- Corner post of a drone's battery box. One part should serve all four corners.
- Datum: the post's axis at mid-height; door toward -y, side panel toward +x or -x.
- Floor and lid: 2 mm, inner faces at z = ±79.5, each with a 4.5 mm hole on the axis for an M4 x 10 screw.
- Side panel: 2 mm, inner face 6 mm from the axis, holes for M3 x 8 screws at z = -35 and 60.
- Door: 3 mm, inner face 6 mm from the axis. Captive M3 thumb screws at z = -52 and 45 reach 9 mm past that face; only their last 4 mm is threaded.
- A battery guide passes 6.5 mm from the axis on the side away from the panel.
- An 11 kg battery may push on the door at 3 g, about 80 N a screw.
- 240 a year, used in damp and dust.

Panel faces 6 mm from the axis on two sides call for a 12 mm square bar, and that also clears the battery guide by 0.5 mm. Drawn 6061 bar has the faces ready, so the post is only sawn to 159 mm, drilled and tapped.

Each end has an M4 thread 10 mm deep for a screw that reaches in 8 mm. The M3 holes for the side panel go right through. The same post therefore fits both corners at one door. Turned half round about its axis, it fits the two at the other door, and one part serves all four.

On the door's side each M3 hole starts with a plain well, 3.4 mm across and 4.5 mm deep. The thumb screw's tip turns freely there once it leaves the post's thread, so it can stay in the door. Beyond the well the screw's 4 mm of thread engages fully, which is enough for 80 N.

CAD program (CadQuery, mm):

```python
"""Box post. The door is toward -y."""

import cadquery as cq

PITCH = {3: 0.5, 4: 0.7, 5: 0.8, 6: 1, 8: 1.25}  # ISO 261 coarse
CLEAR = {3: 3.4, 4: 4.5, 5: 5.5, 6: 6.6}  # ISO 273 medium
POST_W = 12
POST_THREAD = 10
BOX_TOP = -78
BOX_BOTTOM = -241
PANEL_T = 2
BOX_IN = BOX_TOP - BOX_BOTTOM - 2 * PANEL_T
DOOR_SCREW_Z, SIDE_SCREW_Z = (-52, 45), (-35, 60)  # from the box's middle
CAPTIVE_WELL = 4.5


def turned(profile):
    """The solid of revolution of (diameter, z) points about z."""
    points = [(d / 2, z) for d, z in profile]
    return cq.Workplane("XZ").polyline(points).close().revolve(360, (0, 0), (0, 1))


def tap_drill(m):
    return round(m - PITCH[m] + 0.01, 1)


def tapped(m, depth):
    """A blind thread down from z = 0, drilled three pitches deeper."""
    core, deep = tap_drill(m), depth + 3 * PITCH[m]
    return turned([(0, 0), (m, 0), (m, -depth), (core, -depth), (core, -deep), (0, -deep - 0.3 * core)])


def drilled(d, depth):
    """A blind hole down from z = 0, with the drill's cone."""
    return turned([(0, 0), (d, 0), (d, -depth), (0, -depth - 0.3 * d)])


def square_post(length, along_x, along_y):
    """A square bar about z, with M4 in both ends and M3 across at those heights."""
    thread = tapped(4, POST_THREAD).translate((0, 0, length / 2))
    return (
        cq.Workplane("XY")
        .box(POST_W, POST_W, length)
        .cut(thread)
        .cut(thread.rotate((0, 0, 0), (1, 0, 0), 180))
        .faces(">X")
        .workplane(origin=(0, 0, 0))
        .pushPoints([(0, z) for z in along_x])
        .hole(3)
        .faces(">Y")
        .workplane(origin=(0, 0, 0))
        .pushPoints([(0, z) for z in along_y])
        .hole(3)
    )


post = square_post(BOX_IN, SIDE_SCREW_Z, DOOR_SCREW_Z)
well = drilled(CLEAR[3], CAPTIVE_WELL).rotate((0, 0, 0), (1, 0, 0), 90)
for z in DOOR_SCREW_Z:
    post = post.cut(well.translate((0, -POST_W / 2, z)))

result = post
```
